Turns a driven wheel's yoke about an upright axis and hangs it from a slewing ring. Datum: that axis, and the top of the yoke's cheeks as height 0.
- Pinion: module 2, 20 teeth, 120 mm away, from -1.5 to +19.5.
- Cheeks: two 15 mm plates, middles at ±42.5; M8 threads 47 to each side of centre; a 6 mm dowel in each middle, 8 mm proud.
- Gearbox neck: 50 mm diameter, centred, reaches +12; a shaft rises from it.
- Slewing ring: bore 80, underside at +32; its turning race reaches 116 mm diameter. Six M5 screws come down through it on a 97 circle, at 0, ±72, ±108 and 180° to the cheeks.
- Fixed deck: underside at +22, with a 126 mm opening.
- Motion ±95°; peak 160 Nm; 2.5 kN upward from the wheel when braking.
- Greased, open to the floor; 150 a year.

Only 32 mm separate yoke and ring, so gear, yoke top plate and ring spigot are one piece. A pinion of 20 teeth at 120 mm asks for 100 teeth of module 2.

They are 18 mm wide, which leaves 4 mm under the deck. At 160 Nm the tooth force is 1,600 N, and the root sees about 1,600 / (18 × 2 × 0.44) = 101 MPa. Heat-treated 42CrMo4 takes that without surface hardening. The piece is turned, drilled, tapped and hobbed.

A 108 mm hub passes through the deck's opening and bears on the turning race only. A spigot 3 mm high centres in the ring's bore. The 50 mm bore fits the gearbox's neck and puts it in line with the axis. The yoke's M8 heads sink into 9 mm counterbores, so that they pass under the deck. The dowel holes have 0.3 mm of play for two separate drilling jigs.

The model, in CadQuery:

```python
"""Steering gear. Is the yoke's top plate as well; its spigot centres in the slewing ring, and its bore centres the gearbox's neck. z = 0 is the floor, 240 mm under the cheeks' top."""

import math
import cadquery as cq

SIDES = (-1, 1)
PITCH = {3: 0.5, 4: 0.7, 5: 0.8, 6: 1, 8: 1.25, 10: 1.5, 12: 1.75}  # ISO 261
CORE = {3: 2.5, 4: 3.3, 5: 4.2, 6: 5, 8: 6.8, 10: 8.5, 12: 10.2}
CLEAR = {3: 3.4, 4: 4.5, 5: 5.5, 6: 6.6, 8: 9, 10: 11}  # ISO 273
COUNTERBORE = {3: 6.5, 4: 8, 5: 9.5, 6: 11, 8: 15}
LEAD_IN = 0.5
DECK = 12
DRIVE_DECK_Z = 262
DRIVE_DECK_TOP = DRIVE_DECK_Z + DECK
YOKE_Y = 35
YOKE_T = 15
YOKE_TOP = 240
STEER_MODULE = 2
STEER_TEETH = 100
STEER_W = 18
STEER_HUB_D, HUB_BORE, SPIGOT_H = 108, 50, 3
BACKLASH = 0.1
RING_BORE = 80
RING_INNER_PCD = 97
HUB_ANGLES = (0, 72, 108, 180, 252, 288)
RING_Z = DRIVE_DECK_TOP - 2


def polar(r, degrees):
    return (r * math.cos(math.radians(degrees)), r * math.sin(math.radians(degrees)))


def level(z):
    """Workplane with x and y."""
    return cq.Workplane("XY", origin=(0, 0, z))


def gear_outline(z, module, teeth):
    """Involute teeth of 20 degrees, the first on +x."""
    pitch = module * teeth / 2
    base, tip, root = pitch * math.cos(math.radians(20)), pitch + module, pitch - 1.25 * module
    start = max(base, root)
    middle = (start + tip) / 2

    def involute(angle):
        return math.tan(angle) - angle

    def half(r):
        thickness = (math.pi * module / 2 - BACKLASH) / (2 * pitch)
        return math.degrees(thickness + involute(math.radians(20)) - involute(math.acos(base / max(r, base))))

    step = 360 / teeth
    sketch = level(z).moveTo(*polar(start, -half(start)))
    for k in range(teeth):
        a = k * step
        sketch = (
            sketch
            .threePointArc(polar(middle, a - half(middle)), polar(tip, a - half(tip)))
            .threePointArc(polar(tip, a), polar(tip, a + half(tip)))
            .threePointArc(polar(middle, a + half(middle)), polar(start, a + half(start)))
            .threePointArc(polar(root, a + step / 2), polar(start, a + step - half(start)))
        )
    return sketch.close()


def drill_point(d, position, way):
    """The 118 degree end of a drilled hole."""
    return cq.Solid.makeCone(d / 2, 0, d / 2 / math.tan(math.radians(59)), cq.Vector(*position), cq.Vector(0, 0, way))


YOKE_SCREWS = [(k * 47, s * (YOKE_Y + YOKE_T / 2)) for s in SIDES for k in SIDES]
YOKE_DOWELS = [(0, s * (YOKE_Y + YOKE_T / 2)) for s in SIDES]
HUB_SCREWS = [polar(RING_INNER_PCD / 2, a) for a in HUB_ANGLES]

hub = (
    level(YOKE_TOP + STEER_W)
    .circle(STEER_HUB_D / 2)
    .extrude(RING_Z - YOKE_TOP - STEER_W)
    .faces(">Z").edges().chamfer(LEAD_IN)
)
spigot = (
    level(RING_Z)
    .circle(RING_BORE / 2 - 0.02)
    .extrude(SPIGOT_H)
    .faces(">Z").edges().chamfer(LEAD_IN)
)
gear = gear_outline(YOKE_TOP, STEER_MODULE, STEER_TEETH).extrude(STEER_W).union(hub).union(spigot)

# The bore with its lead-in
underside = cq.Workplane(cq.Plane(origin=(0, 0, YOKE_TOP), xDir=(1, 0, 0), normal=(0, 0, -1)))
gear = gear.copyWorkplane(underside).pushPoints([(0, 0)]).cskHole(HUB_BORE, HUB_BORE + 2 * LEAD_IN, 90)

gear = (
    gear.copyWorkplane(level(YOKE_TOP + STEER_W))
    .pushPoints(YOKE_SCREWS)
    .cboreHole(CLEAR[8], COUNTERBORE[8], STEER_W - 9)
)

# The loose end of a dowel, with play for two drilling jigs
gear = gear.copyWorkplane(underside).pushPoints(YOKE_DOWELS).cskHole(6 + 0.3, 6 + 1.5, 90, depth=10)
for x, y in YOKE_DOWELS:
    gear = gear.cut(drill_point(6 + 0.3, (x, y, YOKE_TOP + 10), 1))

# Blind threads, drilled three pitches deeper
core_depth = 10 + 3 * PITCH[5]
gear = gear.copyWorkplane(level(RING_Z)).pushPoints(HUB_SCREWS).hole(CORE[5], core_depth)
gear = gear.copyWorkplane(level(RING_Z)).pushPoints(HUB_SCREWS).hole(5, 10)
for x, y in HUB_SCREWS:
    gear = gear.cut(drill_point(CORE[5], (x, y, RING_Z - core_depth), -1))

result = gear
```
